We need the lid over a joint's driver electronics. Take its outer face as z 0, inwards positive, angles from +x.

It closes on a 57 mm base whose rear face is at z 1. The base has a 45.2 mm recess down to z 2.1, where three M2 screws, with a sealing coat under their heads, enter bosses at radius 20.5, at 90, 204 and 330°. A foam ring, 45.3 to 48.3 mm across and 0.8 mm thick, is squeezed between base and lid, in a 48.4 mm rebate of the base that goes down to z 1.55.

Six M1.6 screws hold the base, on 52.2 mm from 30° every 60°. Their 2.4 mm heads must stay reachable with the lid on.

Six transistors, in a row 24.7 by 3.3 mm centred at (0, -10.5), face the lid at z 1.4. They shed at least 7 W for 2 s through a soft pad, 26 by 4.5 by 0.8 mm, which needs a quarter of squeeze. Rain and splashes; 2,000 a year.

The lid is a seal and a heat path, so it is aluminium: 6061-T6, milled from sheet with the inside up, then turned over for the three countersinks.

A 1 mm disc of 56 mm covers the foam. Six reliefs, 6.5 mm wide, lay the base screws open. They start at radius 24.9, which leaves 0.75 mm of lid outside the foam ring.

Three lands rise 1.1 mm to the bosses. Their outer edges lie on 45.15 mm and centre the lid in the recess, and they give the countersunk M2 screws more depth than the thin disc could. The uneven screw angles let it go on only one way, with the pad under the transistors.

A quarter of squeeze leaves the pad 0.6 mm. The transistors stand at 1.4 mm, so the floor must be at 0.8 mm: a recess 0.2 mm deep, with 0.5 mm round the pad.

The model, in build123d:

```python
"""Rear cover."""

from math import cos, radians, sin
from build123d import *

cover_d, cover_t = 56, 1
pilot_play = 0.05
mount_angle = 30
notch_corner = 0.8
M2 = (2, 0.4, 1.6, 2.2)
cover_head_d = 3
head_sunk = 0.1
cover_countersink_d = cover_head_d + 2 * head_sunk
rear_count = 6
relief_w = 6.5
relief_r, relief_corner = 24.9, 1.8
cover_pilot_d, cover_pilot_h, land_w = 45.2, 1.1, 4.6
seal_gap = 0.55
boss_r = 20.5
cover_screw_angles = (90, 204, 330)  # uneven, so that the cover goes on only with its pad under the MOSFETs
socket_h = 5.2
power_leg_d = 1.5
board_t = 1
fet_h = 1
fet_y = -10.5
pad_l, pad_w, pad_t, pad_corner, pad_squeeze, pad_play = 26, 4.5, 0.8, 1, 0.2, 0.5  # it lies in a recess of the cover
base_z = cover_t
socket_z = base_z + seal_gap
board_z = socket_z + (socket_h - power_leg_d) / 2 - board_t
pad_z = board_z - fet_h - pad_t + pad_squeeze
OUTWARD = (Align.MIN, Align.CENTER)


def polar(r, angle):
    return r * cos(radians(angle)), r * sin(radians(angle))


cover_screw_places = [polar(boss_r, a) for a in cover_screw_angles]


def cover_outline():
    """The reliefs lay the base screws open."""
    with BuildSketch() as sketch:
        Circle(cover_d / 2)
        with PolarLocations(relief_r, rear_count, mount_angle):
            RectangleRounded(relief_w, relief_w, relief_corner, align=OUTWARD, mode=Mode.SUBTRACT)
        fillet([side.vertices().sort_by_distance((0, 0))[-1] for side in sketch.edges().filter_by(GeomType.LINE).sort_by(SortBy.LENGTH)[:2 * rear_count]], notch_corner)
    return sketch.sketch


def cover_lands():
    with BuildSketch() as sketch:
        for a in cover_screw_angles:
            with PolarLocations(boss_r + land_w / 2, 1, a):
                SlotCenterToCenter(land_w, land_w)
        Circle((cover_pilot_d - pilot_play) / 2, mode=Mode.INTERSECT)
    return sketch.sketch


with BuildPart() as cover:
    extrude(cover_outline(), cover_t, dir=(0, 0, 1))
    # Three lands centre it in the base and take the screws
    extrude(cover_lands(), cover_t + cover_pilot_h, dir=(0, 0, 1))
    with Locations(*[Pos(*place) * Rot(X=180) for place in cover_screw_places]):
        CounterSinkHole(M2[3] / 2, cover_countersink_d / 2, None, 90)
    # Recess of the thermal pad
    with BuildSketch(Plane.XY.offset(pad_z)):
        with Locations((0, fet_y)):
            RectangleRounded(pad_l + 2 * pad_play, pad_w + 2 * pad_play, pad_corner + pad_play)
    extrude(amount=cover_t - pad_z, mode=Mode.SUBTRACT)

result = cover.part
```
